The rider of a stair-climbing wheelchair sits for hours, and leans on the backrest when the chair rocks over a step. Design the padding for it.

Measure upward from the bottom edge, and forward from a plane 1 mm ahead of the plastic back shell's front edge.

- The backrest is 474 mm high, and 394 mm wide at its widest, 255 mm up.
- It leans back 13°. The top of the seat cushion lies about 8 mm below its bottom edge.
- A plywood board lies inside the shell, with its face 12 mm behind the datum plane. It reaches from 24 to 446 mm up and is about 346 mm wide. The padding is glued to it.
- A coated cloth cover, 1 mm thick and sewn to shape, is glued over the front, pulled round and stapled to the board.

It must hold the rider sideways, support the lower back and leave the shoulders free. Riders weigh up to 120 kg. 600 a year.

Side support and a lumbar roll call for a shaped surface. Cutting that from slab foam would take many glued pieces, so the pad is poured as one piece in a simple mould that parts at the back edge.

At the sides the finished surface rises to 48 mm, about 40 mm in from the edge, and dips to 25 mm in the middle. The rider therefore sits between bolsters. Above 250 mm the raised edge sinks by up to a fifth, to free the shoulders. A roll of 9 mm supports the lower back. The hollow of a sitter's back lies some 170 to 220 mm above the seat, so the roll is centred 175 mm up, about 185 mm above the seat, and stands at 34 mm there.

The raised edge doesn't run across the bottom and the top: apart from the roll, the surface on the centre line stays at 25 mm all the way up. With the edge carried across, and the roll centred 75 mm up, only about 90 mm above the seat, the surface would stand furthest forward, 55 mm, about 50 mm up, behind the pelvis. At 175 mm up, where the back needs it, it would have fallen back to 26 mm.

The foam itself lies 1 mm under all of this, to leave room for the cloth. Behind the datum plane a block of the board's outline fills the 12 mm down to the plywood. It gives the glue a full face and brings the thickness in the middle to about 36 mm, and to 45 mm at the roll. The block widens slightly towards the front, so it leaves the mould freely.

The model, in CadQuery:

```python
"""Back pad, lying on its back: y is upward from the bottom edge, z forward from the datum plane."""

import math
import cadquery as cq

SIDES = (1, -1)
PLY_T = 12
CLOTH_T = 1
BACK_DEPTH = 27
SHELL_T = 3.1
BACK = [(0, 0), (80, 3), (128, 16), (154, 52), (177, 120), (193, 185), (197, 255), (188, 350), (167, 418), (136, 450), (78, 469), (0, 474)]
BACK_RINGS = [(0, 0), (1.5, 12), (7, 28), (19, 42), (40, 48), (72, 40), (118, 29), (165, 25), (193, 25)]


def polar(length, angle, centre=(0, 0)):
    return centre[0] + length * math.cos(math.radians(angle)), centre[1] + length * math.sin(math.radians(angle))


def heading(a, b):
    return math.degrees(math.atan2(b[1] - a[1], b[0] - a[0]))


def mirrored(half):
    """A whole outline from the half at +x."""
    return [*half, *[(-p[0], *p[1:]) for p in half[::-1] if p[0]]]


def even(rows, count):
    """Rows at even steps, on curves that pass through the given ones and never overshoot them."""
    rates = [[(v - u) / (b[0] - a[0]) for u, v in zip(a, b)] for a, b in zip(rows, rows[1:])]
    slopes = [rates[0], *([2 * p * q / (p + q) if p * q > 0 else 0 for p, q in zip(a, b)] for a, b in zip(rates, rates[1:])), rates[-1]]
    out = []
    for i in range(count):
        y = rows[0][0] + (rows[-1][0] - rows[0][0]) * i / (count - 1)
        k = max(j for j in range(len(rows) - 1) if rows[j][0] <= y + 1e-9)
        h = rows[k + 1][0] - rows[k][0]
        t = (y - rows[k][0]) / h
        out.append([(1 + 2 * t) * (1 - t) ** 2 * a + t * (1 - t) ** 2 * h * p + t * t * (3 - 2 * t) * b + t * t * (t - 1) * h * q for a, b, p, q in zip(rows[k], rows[k + 1], slopes[k], slopes[k + 1])])
    return out


def ring(half, by, height):
    """A closed curve inside a pad's outline; height is a number, or a function of x and y."""
    points = [cq.Vector(-half[1][0], half[1][1]), *[cq.Vector(*p) for p in half], cq.Vector(-half[-2][0], half[-2][1])]
    middle, wide, near = cq.Vector(0, (half[0][1] + half[-1][1]) / 2), max(x for x, _ in half), min(by, 20)
    curve, steps = [], []
    for a, b, c in zip(points, points[1:], points[2:]):
        way = ((b - a).normalized() + (c - b).normalized()).normalized()
        p = middle + (b + cq.Vector(-way.y, way.x) * near - middle) * ((wide - by) / (wide - near))
        curve.append(cq.Vector(p.x, p.y, height(p.x, p.y) if callable(height) else height))
        steps.append(steps[-1] + (b - a).Length if steps else 0.0)
    pace = (wide - by) / wide
    return cq.Wire.assembleEdges([
        cq.Edge.makeSpline(
            [cq.Vector(i * p.x, p.y, p.z) for p in curve],
            tangents=[cq.Vector(i * pace, 0, 0), cq.Vector(-i * pace, 0, 0)],
            parameters=steps,
            scale=False,
        )
        for i in SIDES
    ])


def paced(rings, count):
    """So many (inset, height) pairs at even steps along the section that the given ones make."""
    run = [0]
    for a, b in zip(rings, rings[1:]):
        run.append(run[-1] + math.dist(a, b))
    return [row[1:] for row in even([(s, *r) for s, r in zip(run, rings)], count)]


def pad(half, rings, relief, depth):
    """Upholstery, so far under its surface: rings from the rim to the middle, which relief(x, y, z) lifts or lowers inside the rim."""
    section, wires = paced(rings, 23), []
    for k, (by, z) in enumerate(section):
        share = max(0, min((by - rings[0][0] - 1) / 6, 1))
        inner, low = polar(depth, heading(section[k - 1], section[min(k + 1, 22)]) - 90 if k else 0, (by, z))

        def height(x, y):
            return low + share * relief(x, y, low + depth)

        wires.append(ring(half, inner, height if k < 22 else height(0, (half[0][1] + half[-1][1]) / 2)))  # the last ring is small and flat, to close the loft
    return cq.Solid.makeLoft(wires)


BACK_BOARD = mirrored([(128, 24), (182, 230), (146, 446)])


def back_body(depth):
    """With side bolsters, and a lumbar roll on the level surface between them."""
    def lumbar(x, y, z):
        between = math.exp(-((x / 90) ** 4))  # 1 on the centre line, 0 on the bolsters
        roll = 9 * math.exp(-(((y - 175) / 55) ** 2))
        return between * (roll - max(z - BACK_RINGS[-1][1], 0)) - (1 - between) * 0.25 * z * max(y - 250, 0) / 220

    return pad(BACK, BACK_RINGS, lumbar, depth)


board_outline = (
    cq.Sketch()
    .polygon([*BACK_BOARD, BACK_BOARD[0]])
    .vertices("<Y").fillet(50).reset()
    .vertices(">X or <X").fillet(400).reset()
    .vertices(">Y").fillet(90).reset()
)
board_t = BACK_DEPTH - SHELL_T - PLY_T
board = (
    cq.Workplane("XY", origin=(0, 0, -board_t))
    .placeSketch(board_outline)
    .extrude(board_t, taper=-math.degrees(math.atan(0.8 / board_t)))
)

result = cq.Workplane(obj=back_body(CLOTH_T)).union(board)
```
